A distance piece between a robot's tool flange and the beam of its keg clamp.

- Datum: the tool flange's face. It has an 80 mm pilot bore, 8 mm deep, six M10 threads through 16 mm of steel on a 125 mm circle, and a 10 mm dowel hole on the same circle, midway between two threads.
- The clamp's beam is 30 mm thick, with six matching 11 mm holes and a 10 mm dowel hole. A post head, 28 mm across, stands 4 mm out of its underside on the axis.
- A hose clamp and a hose loop hang behind the beam and need at least 85 mm between flange and beam.
- Peak load from the wrist: 3,925 N m of bending, 2,000 N m of twist.
- Every gram counts against the robot's payload.
- The clamp comes off for repair and must return to the same angle.
- Wet; 2,000 a year.

Stiffness at low weight points to a wide tube in aluminium. I turn it from 6061-T6 tube, 150 mm outside and 68 mm inside. At 3,925 N m the stress is about 13 MPa, with the screw holes taken off. The bore saves about 1 kg against a solid piece and clears the post's head.

The length is 95 mm. That gives the hoses their 85 mm, and it suits a stock screw: an M10 × 140 passes 30 mm of beam and 95 mm of spacer and leaves 15 mm of thread in the 16 mm flange. Six such screws clamp beam, spacer and flange together, so the aluminium needs no threads.

A spigot, 79.96 mm across and 6 mm long, centres it in the flange's pilot without touching the bottom. A reamed dowel hole in each end lies in line with the flange's own. At the flange, spigot and dowel together fix the angle. The beam's end has no spigot, so on one dowel the beam could turn until the screws touch their holes: 0.5 mm of play at 121 mm from the dowel, or about 0.24° each way. The clamp would then not return to the same angle. The beam's end therefore has a second dowel hole on the 125 mm circle, 120° round from the first and midway between two screw holes, reamed to 9.98 mm and 11.5 mm deep. Directly opposite the first, it would let the clamp go on half a turn out. It takes a diamond pin like the flange's, 9.94 mm across its lands, which stand square to the line between the two pins. That leaves 0.03 mm of play at 108 mm from the first dowel, or about 0.02° each way. I ask the beam's designer for a second 10 mm reamed hole in line with this one, at least 11.5 mm deep from the underside.

The 11 mm holes are drilled half from each end, which keeps a deep drill from wandering. Anodising protects it from the wet.

CAD program (CadQuery, mm):

```python
"""Gripper spacer."""

import math
import cadquery as cq

SLIP = 0.04  # play of a running or sliding fit, off the shaft
CLEAR = {4: 4.5, 5: 5.5, 6: 6.6, 8: 9, 10: 11, 12: 13.5, 16: 17.5, 20: 24}
DOWEL, DOWEL_GRIP = (10, 20), 0.02  # a diamond pin beside a pilot or a round dowel; its round half is pressed into a P7 hole, and the closed joint shuts it in


def ring(count, circle, start=0.0, centre=(0, 0)):
    """Points spaced evenly on a bolt circle."""
    return [polar(circle / 2, start + 360 * k / count, centre) for k in range(count)]


def polar(radius, angle, centre=(0, 0)):
    return centre[0] + radius * math.cos(math.radians(angle)), centre[1] + radius * math.sin(math.radians(angle))


TOOL_BOLTS = ring(6, 125, 30)
TOOL_DOWEL = polar(62.5, 180)
BEAM_DOWEL = polar(62.5, 60)  # a diamond pin that keeps the beam from turning about its round dowel; not opposite that, so the beam goes on one way only
TOOL_PILOT = (80, 8)
SPACER = (150, 68, 95)  # outside, bore, length


def drill(d, depth):
    """A drill with its tip, down from the origin."""
    return (
        cq.Workplane("XZ")
        .polyline([(0, 1), (d / 2, 1), (d / 2, -depth), (0, -depth - 0.3 * d)])
        .close()
        .revolve(360, (0, 0), (0, 1))
    )


pilot_length = TOOL_PILOT[1] - 2
pilot = (
    cq.Workplane("XY", origin=(0, 0, -pilot_length))
    .circle((TOOL_PILOT[0] - SLIP) / 2)
    .extrude(pilot_length)
    .faces("<Z")
    .edges()
    .chamfer(1)
)
bore = (
    cq.Workplane("XY", origin=(0, 0, -pilot_length))
    .circle(SPACER[1] / 2)
    .extrude(pilot_length + SPACER[2])
)

part = (
    cq.Workplane("XY")
    .circle(SPACER[0] / 2)
    .extrude(SPACER[2])
    .edges("%CIRCLE")
    .chamfer(1)
    .union(pilot)
    .cut(bore)
    .faces("<Z or >Z")
    .edges(cq.selectors.RadiusNthSelector(0))
    .chamfer(1)
)

bolt_holes = cq.Workplane("XY").pushPoints(TOOL_BOLTS).circle(CLEAR[10] / 2).extrude(SPACER[2])
pressed = drill(DOWEL[0] - DOWEL_GRIP, DOWEL[1] / 2 + 1.5)

result = (
    part.cut(bolt_holes)
    .cut(pressed.rotate((0, 0, 0), (1, 0, 0), 180).translate((*TOOL_DOWEL, 0)))
    .cut(drill(10, 14).translate((*TOOL_DOWEL, SPACER[2])))
    .cut(pressed.translate((*BEAM_DOWEL, SPACER[2])))
)
```
